This part stands between a socket's safety shutter and its live contacts, and positions both. Datum: socket's mouth centre, z inward, pins along x.
- Case: bore 33.6; walls prop the part at z 27.8, a cap closes at z 30.
- Shutter: a 4.4 round keel along y, axis z 26.65, slides from y −5.2 to 12.1. Wings 6 wide at x ±9.5, y −2.9 to 3.3, backs at z 26.65. It slides up to 5° of tilt, locks at 8.8°. A spring 3.6 across, behind the keel from y 6.3 to 16.3, shuts it.
- Pins 4.8 at x ±9.5, in holes 5.5.
- Two contacts, turned by 180°: leaves 6.5 wide at x 9.2, tips at z 29.9, held 3.6 apart at z 31.8. Base front at z 44.6. Tail 7 × 0.6 at x 4.25.
- Tails, each ending in a crimp barrel 3.6 across, leave through cap windows, x 0.87 to 4.55, y −3.5 to 5.4, to z 48.2; melt must stay out.
- Earth rivet, 4, at y −9.
- 100,000 a year.

Shutter in front, contacts behind: one moulding in glass-filled PBT, V0, locates both and insulates between them. It is parted at the back of its plate.

The plate is 33.3 across and 2.2 thick. Its front has a half-round cradle for the keel, with 0.1 of play all round and lips that stand out 0.6. A wing at 5° sinks 12.5 × sin 5° = 1.09 mm, and the plate lies 1.15 behind it. The pins press the keel home in its cradle, so the cradle's axis lies 0.1 nearer the mouth than the keel's, at z 26.55: the seated keel then lies at z 26.65, and the wing clears by 0.06. A cradle on the keel's own axis would let the keel 0.1 further back; the wing would sink 0.04 past the plate's face and could catch, and the shutter would slide freely only up to 4.8°. At 8.8° it sinks 1.9 into a dip 0.75 deep and is caught by the dip's edge. Shallow recesses behind clear the leaves' tips by 0.5 and leave 0.9 of plastic before the dips.

On the back, a wedge 3.6 wide keeps each pair of leaves apart. It reaches x 6.65, just outside the pin hole. Its end, at z 44.6, stops the contact's base when a pin is pulled out. Beside it a tongue runs to z 48.2 and plugs the window round the tail.

The part in CadQuery (millimetres):

```python
"""Contact carrier. The shutter runs in a cradle in its front; on its back two tongues carry the sleeves and plug the cap's windows."""

import math

import cadquery as cq

DRAFT = 0.6
WALL = 1.3
PLAY = 0.3
HOLE_D = 5.5
HOLE_PITCH = 19
RIVET_Y = -9
CASE_BORE = 33.6
STRIP_T, BEND_R = 0.6, 1.2
SLEEVE_W, SLEEVE_X, SLEEVE_Z = 6.5, 9.2, 44.6  # the leaves' tips swing clear of the carrier
TAIL_X = 4.25
TAIL_W = 7
RIVET_D = 4
SHUTTER_W = 25
SHUTTER_Y = (-2.9, 3.3)
SHUTTER_Z = 26.65
WING_W = 6
FLOAT, DIP = 1.15, 0.75  # a twisted plug may rock it 5 degrees; beyond that a wing drops into a dip of the carrier
KEEL_D = 4.4
KEEL_Y = (-5.2, 6.3)
KEEL_PLAY = 0.1
CRADLE_W, CRADLE_H = 6.4, 0.6  # the cradle's lips stand out from the carrier
SPRING_L = 10
CARRIER_T, GUARD_T = 2.2, 0.9  # the carrier's plate, and what is left of it before the leaves' tips
SPREADER = [(29, 6.7, 3.65), (32.5, 6.65, 3.6), (SLEEVE_Z, 6.5, WALL)]  # (z, x of its edge, width): a wedge that preloads a sleeve's leaves, 3.6 apart
HOOD_Z = 48.2
POCKET_H = 11.7
CARRIER_Z = SHUTTER_Z + FLOAT
CAP_Z = CARRIER_Z + CARRIER_T
TUNNEL_Y = KEEL_Y[0] - PLAY, KEEL_Y[1] + SPRING_L
BARREL_R = BEND_R + STRIP_T
WINDOW_X, WINDOW_Y = (TAIL_X + STRIP_T / 2 - 2 * BARREL_R - 0.1, TAIL_X + STRIP_T / 2), (-TAIL_W / 2, TAIL_W / 2 + BARREL_R + 0.1)  # lets the barrel pass
SLEEVES = [180, 0]


def outline(z, points):
    """A closed polygon at height z."""
    return cq.Wire.makePolygon([cq.Vector(x, y, z) for x, y in points], close=True)


def tongue(z):
    """The tongue's outline at height z; it fills the window beside the tail and widens downwards."""
    grow = (HOOD_Z - z) * math.tan(math.radians(DRAFT))
    x0, x1, x2 = WINDOW_X[0] - grow, TAIL_X - STRIP_T / 2 + grow, WINDOW_X[1] + grow
    y0, y1, y2 = WINDOW_Y[0] - grow, TAIL_W / 2 - grow, WINDOW_Y[1] + grow
    return outline(z, [(x0, y0), (x1, y0), (x1, y1), (x2, y1), (x2, y2), (x0, y2)])


def spreader(z, x, width):
    """The wedge's outline at height z."""
    x0, y = TAIL_X - STRIP_T, width / 2
    return outline(z, [(x0, -y), (x, -y), (x, y), (x0, y)])


post = cq.Workplane(obj=cq.Solid.makeLoft([tongue(CAP_Z), tongue(HOOD_Z)], True)).union(
    cq.Workplane(obj=cq.Solid.makeLoft([spreader(*section) for section in SPREADER], True))
)

carrier = cq.Workplane(origin=(0, 0, CARRIER_Z)).circle((CASE_BORE - PLAY) / 2).extrude(CARRIER_T)

# room for the leaves' tips
carrier = carrier.cut(
    cq.Workplane(origin=(0, 0, CARRIER_Z + DIP + GUARD_T))
    .rarray(2 * SLEEVE_X, 1, 2, 1)
    .rect(SLEEVE_W + 2 * PLAY, POCKET_H - 2 * WALL)
    .extrude(CARRIER_T)
)

for angle in SLEEVES:
    carrier = carrier.union(post.rotate((0, 0, 0), (0, 0, 1), angle))

# the dips
carrier = carrier.cut(
    cq.Workplane(origin=(0, sum(SHUTTER_Y) / 2, CARRIER_Z))
    .rarray(SHUTTER_W - WING_W, 1, 2, 1)
    .rect(WING_W + 2 * PLAY, SHUTTER_Y[1] - SHUTTER_Y[0] + 2 * PLAY)
    .extrude(DIP)
)

# the cradle
cradle_y = KEEL_Y[0], TUNNEL_Y[1] - 2 * PLAY
carrier = carrier.union(
    cq.Workplane(origin=(0, sum(cradle_y) / 2, CARRIER_Z))
    .rect(CRADLE_W, cradle_y[1] - cradle_y[0])
    .extrude(-CRADLE_H)
)
carrier = carrier.cut(
    cq.Workplane("XZ", origin=(0, TUNNEL_Y[0], SHUTTER_Z - KEEL_PLAY))  # the pins press the keel home, to SHUTTER_Z
    .circle(KEEL_D / 2 + KEEL_PLAY)
    .extrude(-CASE_BORE)
)

carrier = (
    carrier.copyWorkplane(cq.Workplane(origin=(0, 0, CAP_Z)))
    .rarray(HOLE_PITCH, 1, 2, 1)
    .hole(HOLE_D, CARRIER_T)
    .pushPoints([(0, RIVET_Y)])
    .hole(RIVET_D + PLAY, CARRIER_T)
)

result = carrier
```
